A welded steel beam is too uneven for a precision rail. This piece gives the upper of two rails a true, straight bed.

- Datum: the beam's middle.
- Rail: size 25, on 32 M6 screws 60 mm apart.
- A stop block at each end, 50 mm wide, stands from 985 to 1,055 mm. It has four M8 screws, at 1,022 and 1,044 mm, 34 mm apart across.
- A limit switch on the lower edge at each end, centred at 906 mm, on two M4 screws 16 mm apart.
- A stop takes 3.5 kN along the rail, 43 mm above the bed.
- The bed must lie in one plane with the other rail's.
- 20 a year.

The bed has to be made true after it joins the beam, since welding would pull a finished one out of line. I use S235 flat bar, 50 x 25 mm, stitch-welded to the beam. Its face is then milled and ground down to 20 mm, drilled and tapped together with the other seat in one set-up, which puts both in one plane. The switches' M4 holes are made earlier, in the loose bar, 10 mm from its back: once it is welded on, the other seat lies 78 mm below that edge, in the drill's way.

The length is 2,110 mm, so that each stop block stands wholly on it. The width matches the block's 50 mm.

Thickness comes from the threads. A stopped saddle tips its block with 3,500 N x 43 mm = 151 N m, which pulls each inner M8 screw with about 2.1 kN. In 20 mm of steel there is ample thread. The same 20 mm gives the lower edge room for the switches' M4 holes, 11 mm of full thread deep.

The part in OpenSCAD (millimetres):

```openscad
// Upper seat. Its origin is on the beam's side, 78 mm above the beam's middle;
// x runs along the beam, y points up on the machine, z out of the beam.

$fn = 96;
eps = 0.01;

M4_PITCH = 0.7;
M4_CORE = 3.3;
Y_STROKE = 1500;
GUIDE_STEEL = 58;
RAIL_PITCH = 60;
Y_RAIL = 32;
SEAT_W = 50;
SEAT_T = 20;
TRIP = 2;
OVERRUN = 10;
ABSORBER_STROKE = 25;
ABSORBER_OUT = 17;
STOP_L = 70;
STOP_SCREWS = grid([37, 59], both(17));
SWITCH_SCREWS = both(8);
FRAME_T = 3;
SADDLE_HALF = 180;
Y_BLOCKS = both(125);
Y_STOP = Y_STROKE / 2 + SADDLE_HALF + FRAME_T + OVERRUN + ABSORBER_STROKE + ABSORBER_OUT;
Y_SWITCH = Y_STROKE / 2 + Y_BLOCKS[1] + GUIDE_STEEL / 2 + TRIP;

function grid(xs, ys) = [for (x = xs, y = ys) [x, y]];
function both(half) = [-half, half];
function row(count, pitch) = [for (k = [0 : count - 1]) (k - (count - 1) / 2) * pitch];

// Holes going down from z = 0.
module bore(points, d, depth) {
    for (p = points)
        translate([p[0], p[1], -depth])
            cylinder(d = d, h = depth + eps);
}

// For a rail, and for the stop block at each of its ends.
module face_holes(count, stop) {
    bore(grid(row(count, RAIL_PITCH), [0]), 6, SEAT_T + eps);
    bore([for (hand = [-1, 1], p = STOP_SCREWS) [hand * (stop + p[0]), p[1]]], 8, SEAT_T + eps);
}

// Blind M4 threads for the limit switch at each end.
module edge_holes(switch) {
    points = [for (x = both(switch), u = SWITCH_SCREWS) [x + u, 0]];
    bore(points, 4, 11);
    bore(points, M4_CORE, 11 + 2 * M4_PITCH);
}

difference() {
    translate([-(Y_STOP + STOP_L), -SEAT_W / 2, 0])
        cube([2 * (Y_STOP + STOP_L), SEAT_W, SEAT_T]);

    translate([0, 0, SEAT_T])
        face_holes(Y_RAIL, Y_STOP);

    translate([0, -SEAT_W / 2, SEAT_T / 2])
        rotate([90, 0, 0])
            edge_holes(Y_SWITCH);
}
```
